Wanted: the outer cover for the right side of a robot's wrist fork. It hides a motor's end and guides a moving lead.

Datum: the wrist centre; x rearward, y right along the swing axis, z up. The cover sits on a machined face at y 39, with M3 threads at (−31, ±27), (134, −46) and (134, 44.5). Four M3 cap heads, 5.5 mm across and 3 mm high, stand on the same face at (74.5, ±38) and (135.8, ±28). Its outside continues the fork's: y 46 at the wrist and 52 at the rear end, x 141; z ±47.5 at the wrist, −55 to 51 at the rear. Its edges are bevelled, 11 mm in y by 6 in z at the wrist, 14 by 8 above and 14 by 10 below at the rear. The front is half a turn of the wrist's section round the swing axis.

The motor's end reaches y 45 near (101, −23). A 5 mm lead winds two turns round the swing axis, at 19.5 to 22 mm mean radius, from y 41 down to 26, the lower turn inside a 44.5 mm bore. It winds and unwinds over ±120° and must not fall across the axis.

Flame-retardant, IP40, taken off for service. 1,500 a year.

Curved outside, wells and a guide for the lead in one piece call for injection moulding, and 1,500 a year pay for one simple mould. The material is flame-retardant PC-ABS with a 2 mm wall, 2.7 mm on the bevels, gated at the rear edge of the rim, where the mark hardly shows.

The guide is a drum on the swing axis, 26 mm across at its tip. It reaches in to y 23.5, level with the underside of the lead's last turn, so the coil always has a core and cannot slip across the middle. It thickens from 0.8 mm at the tip to 1.2 mm at the root, which gives about 0.5° of draft on each side. The root is then 60% of the cover's wall, about the usual limit. With 1 mm at the tip and 1° of draft outside, it would be 1.6 mm thick, 80% of the wall, and a faint ring would sink into the outside.

Four wells take the screw heads. The two at the wrist open on the bevel, where an M3 cap head would stand about 1 mm out; button heads, 1.65 mm high, lie flush and must be used there. Each well ends in a 2 mm seat with a 4.5 mm hole for a metal bush, which takes the screw's force instead of the plastic. The wells have about 3° of draft and the rear end 1.5°, so everything leaves the mould in one direction. The wall clears the motor's end by more than 3 mm, and the rear end clears the nearest cap heads on the machined face by 0.4 mm.

The model, in CadQuery:

```python
"""Right fork cover."""

import math
import cadquery as cq

FOREARM = 430
GAP = 1  # between machined faces of links that turn on each other; two faces left as cast keep about twice as much
STOCK = 2  # on cast faces that are machined
LIMITER_D = 4.5  # bushes that take the screws' force in the plastic covers
TUBE_X = (-288, -108)
FOREARM_CROWN = 1
FORK_REAR = FOREARM + TUBE_X[0] - GAP
FORK_ROWS = [(0, -54.5, 46, -47.5, 47.5, 11, 6, 11, 6), (70, -56.5, 50, -51, 50, 13, 7, 13, 8), (FORK_REAR + STOCK, -57, 52, -55, 51, 14, 8, 14, 10)]
FORK_COVER_SCREWS = [(-31, -27), (-31, 27), (134, -46), (134, 44.5)]
SEAM, SEAT, WALL, RECESS = 39, 41, 2, 8
J5_DRUM, J5_DRUM_Y, J5_DRUM_WALL = 26, 23.5, 0.8  # a tube on the right cover, round which the J6 lead winds: diameter, place and wall at its tip


def turned(profile):
    """A solid of revolution about y, from (diameter, y) points."""
    return cq.Workplane("XY").polyline([(d / 2, y) for d, y in profile]).close().revolve(360, (0, 0), (0, 1))


def outline(x, corners):
    """A closed outline through corners (y, z, blend, crown), anticlockwise: each side is an arc with that crown, each corner is blended."""
    sides = []
    for (y0, z0, blend0, crown), (y1, z1, blend1, _) in zip(corners, corners[1:] + corners[:1]):
        a, b = cq.Vector(x, y0, z0), cq.Vector(x, y1, z1)
        if crown:
            middle = (a + b) * 0.5 + (b - a).cross(cq.Vector(1, 0, 0)).normalized() * crown
            side = cq.Edge.makeThreePointArc(a, middle, b)
        else:
            side = cq.Edge.makeLine(a, b)
        length = side.Length()
        sides += [(side.positionAt(t), side.tangentAt(t)) for t in (blend0 / length, 1 - blend1 / length)]
    edges = []
    for (a, way_a), (b, way_b) in zip(sides, sides[1:] + sides[:1]):
        handle = (b - a).Length / (3 * math.cos(way_a.getAngle(way_b) / 4) ** 2)
        edges.append(cq.Edge.makeBezier([a, a + way_a * handle, b - way_b * handle, b]))
    return cq.Wire.assembleEdges(edges)


def even(rows, count):
    """Rows at even steps, on curves that pass through the given ones without overshoot."""
    steps = [b[0] - a[0] for a, b in zip(rows, rows[1:])]
    rates = [[(v - u) / h for u, v in zip(a[1:], b[1:])] for a, b, h in zip(rows, rows[1:], steps)]
    slopes = [rates[0], *([2 * p * q / (p + q) if p * q > 0 else 0 for p, q in zip(a, b)] for a, b in zip(rates, rates[1:])), rates[-1]]
    out = []
    for i in range(count):
        s = rows[0][0] + i * sum(steps) / (count - 1)
        k = max(j for j in range(len(steps)) if rows[j][0] <= s)
        t, h = (s - rows[k][0]) / steps[k], steps[k]
        out.append((s, *((1 + 2 * t) * (1 - t) ** 2 * a + t * (1 - t) ** 2 * h * p + t * t * (3 - 2 * t) * b + t * t * (t - 1) * h * q
                         for a, b, p, q in zip(rows[k][1:], rows[k + 1][1:], slopes[k], slopes[k + 1]))))
    return out


def half_turn(section):
    """The round front end: the lower half of a section at x = 0, turned about the y axis."""
    lower, on_axis = [], []
    for edge in section.Edges():
        first, last = edge.startPoint().z < 0, edge.endPoint().z < 0
        if first and last:
            lower.append(edge)
        elif first or last:
            lower.append(edge.trim(0, 0.5) if first else edge.trim(0.5, 1))
            on_axis.append(edge.positionAt(0.5, mode="parameter"))
    lower.append(cq.Edge.makeLine(*on_axis))
    face = cq.Face.makeFromWires(cq.Wire.assembleEdges(lower))
    return cq.Solid.revolve(face, 180, cq.Vector(0, 0, 0), cq.Vector(0, 1, 0))


def bevelled(row, wall, crown):
    """A section of the fork: a slightly crowned rectangle with four bevels."""
    x, y0, y1, z0, z1, top_w, top_h, low_w, low_h = row
    y0, y1, z0, z1, blend = y0 + wall, y1 - wall, z0 + wall, z1 - wall, top_w / 12
    return outline(x, [(y0 + low_w, z0, blend, crown), (y1 - low_w, z0, blend, 0), (y1, z0 + low_h, blend, crown), (y1, z1 - top_h, blend, 0),
                       (y1 - top_w, z1, blend, crown), (y0 + top_w, z1, blend, 0), (y0, z1 - top_h, blend, crown), (y0, z0 + low_h, blend, 0)])


def fork_skin(wall=0):
    """A loft through the sections, closed at the front by half a turn of the first."""
    sections = [bevelled(row, wall, FOREARM_CROWN) for row in even(FORK_ROWS, 5)]
    arm = cq.Workplane(obj=cq.Solid.makeLoft(sections))
    nose = cq.Workplane(obj=half_turn(sections[0]))
    faces = arm.faces("not <X").vals() + nose.faces("not %PLANE").vals()
    return cq.Workplane(obj=cq.Solid.makeSolid(cq.Shell.makeShell(faces)).fix())


def cover_body(wall, feature):
    """The skin beyond the seam, ended at the rear by a drafted face, less a feature at each screw."""
    rear = FORK_REAR - wall
    limit = (
        cq.Workplane("XY")
        .polyline([(-150, SEAM), (rear, SEAM), (rear - (200 - SEAM) * math.tan(math.radians(1.5)), 200), (-150, 200)])
        .close()
        .extrude(700, both=True)
    )
    body = fork_skin(wall).intersect(limit)
    for x, z in FORK_COVER_SCREWS:
        body = body.cut(feature.translate((x, SEAM, z)))
    return cq.Workplane(obj=max(body.solids().vals(), key=lambda solid: solid.Volume()))


# The screws lie in drafted wells
rise = SEAT - SEAM
pin = turned([(0, -1), (LIMITER_D, -1), (LIMITER_D, rise), (RECESS - 0.6, rise), (RECESS + 1.4, rise + 20), (0, rise + 20)])
boss = turned([(0, -2), (RECESS + 2.2, -2), (RECESS + 4.4, rise + 20), (0, rise + 20)])
body = cover_body(0, pin)
room = cover_body(WALL, boss)

top, bore = FORK_ROWS[0][2], J5_DRUM - 2 * J5_DRUM_WALL  # the drum's root is 1.2 thick: more would sink a ring into the outside
drum = turned([(bore, J5_DRUM_Y), (J5_DRUM, J5_DRUM_Y), (J5_DRUM + 0.4, top), (bore - 0.4, top)])

result = body.union(drum).cut(room.cut(drum))
```
